This plate is the backbone of one track unit on a small robot: it carries wheels and motor and holds up one side of the body.

- Datum: ground level; y rearward, z up.
- M5 wheel axles at (-130, 25), (-69, 25), (-8, 25) and (-153, 60). A top wheel at y = -22 tensions the track and must be adjustable about z = 92.
- Motor: shaft at (92, 34.5), 13 mm bush, M4 threads at y = 57 and 105, z = 19.5 and 49.5.
- Body: two M8 studs at y = -105 and 30, at z = 116 in normal work and up to 80 mm higher for tall crops. In normal work they must not drop if the nuts slacken.
- Two 2 mm motor leads need holding on the inner face.
- Parts of the body overhang from z = 220 up.
- Load: 30 N from the ground, 23 mm outside the plate.
- Wet soil.
- 10 a year, for left and right.

All interfaces are holes in one plane, so the plate stays flat and the same piece fits left and right. It is laser-cut from 2 mm aluminium 5052-H32, tumbled and polished, which helps wet soil wash off.

The ground load bends it by 30 N × 23 mm = 0.7 N m. With the body raised, the weakest section runs through the window and both stud slots and still has about 111 mm of metal. The stress there is 700 / (111 × 2² / 6) = 9 MPa, which is low for this alloy.

Two 8.5 mm slots give the studs 82 mm of travel. Their lower ends lie at working height, so the body rests there when the nuts are slack. A 5.3 mm slot from z = 62 to 100 lets the top wheel slide to tension the track.

The motor's bush has a 14 mm hole. Two pairs of small slots take cable ties. The top edge is at z = 216, below the body's overhang.

The model, in CadQuery:

```python
"""Track plate, drawn lying flat: x is the brief's y (rearward), y is its z (up from the ground), and the thickness runs along z."""

import math
import cadquery as cq

SHEET = 2  # the plate's thickness
M4_HOLE = 4.5
M5_HOLE = 5.3
M8_HOLE = 8.5
CORNER_R = 5
PLATE_R = 7
PLATE_OUTLINE = [(-165, 58), (-142, 14), (114, 14), (114, 56), (58, 108), (46, 216), (-130, 216)]
PLATE_WINDOW = ((-10, 191), (54, 28))
TRACK_T = 3
GROUSER = 2
WHEEL_D = 40
AXLE_Z = WHEEL_D / 2 + TRACK_T + GROUSER
ROAD_FRONT, ROAD_PITCH = -130, 61
ROAD_WHEELS = [(ROAD_FRONT + k * ROAD_PITCH, AXLE_Z) for k in range(3)]
TOP_WHEEL, NOSE_WHEEL = (-22, 92), (-153, 60)
TENSION_SLOT = (62, 100)
SPROCKET_R = 31
SPROCKET = (92, SPROCKET_R + TRACK_T / 2 + GROUSER)  # it ends the ground run, so that the robot stands on a slope of 35 degrees, or 27 raised
MOTOR_HOLES = [(x, y) for x in (-35, 13) for y in (-15, 15)]
MOTOR_BUSH = 13
STUD_Y = (-105, 30)
STUD_Z = 116
HEIGHT_SLOT = (STUD_Z + (M8_HOLE - 8) / 2, 198)  # at the working height the studs rest in its lower end; the body is clamped up to 80 higher for tall crops
TIE_SLOT = (2, 4)
MOTOR_LEADS = (2, 2)
PLATE_TIES = [((2, 92), 90), ((20, 64), 0)]  # place and turn: where the leads leave the plate in a slack loop to the body, and over the motor, whose tags so take no pull


def window(centre, size):
    return cq.Workplane("XY").pushPoints([centre]).rect(*size).extrude(SHEET).edges("|Z").fillet(CORNER_R)


def tie_slots(leads, at, turn=0):
    """Two slots for a cable tie, with a web as wide as its leads between them."""
    x = (math.prod(leads) + TIE_SLOT[0]) / 2
    return (
        cq.Workplane("XY")
        .pushPoints([(-x, 0), (x, 0)])
        .rect(*TIE_SLOT)
        .extrude(SHEET)
        .edges("|Z")
        .fillet(0.5)
        .rotate((0, 0, 0), (0, 0, 1), turn)
        .translate((*at, 0))
    )


plate = (
    cq.Workplane("XY")
    .polyline(PLATE_OUTLINE)
    .close()
    .extrude(SHEET)
    .edges("|Z")
    .fillet(PLATE_R)
    .cut(window(*PLATE_WINDOW))
    .pushPoints([*ROAD_WHEELS, NOSE_WHEEL])
    .circle(M5_HOLE / 2)
    .cutBlind(SHEET)
)

for y, (low, high), d in [(TOP_WHEEL[0], TENSION_SLOT, M5_HOLE), *[(y, HEIGHT_SLOT, M8_HOLE) for y in STUD_Y]]:
    plate = plate.pushPoints([(y, (low + high) / 2)]).slot2D(high - low + d, d, 90).cutBlind(SHEET)

for at, turn in PLATE_TIES:
    plate = plate.cut(tie_slots(MOTOR_LEADS, at, turn))

plate = (
    plate.pushPoints([SPROCKET])
    .circle((MOTOR_BUSH + 1) / 2)
    .cutBlind(SHEET)
    .pushPoints([(SPROCKET[0] + x, SPROCKET[1] + y) for x, y in MOTOR_HOLES])
    .circle(M4_HOLE / 2)
    .cutBlind(SHEET)
)

result = plate
```
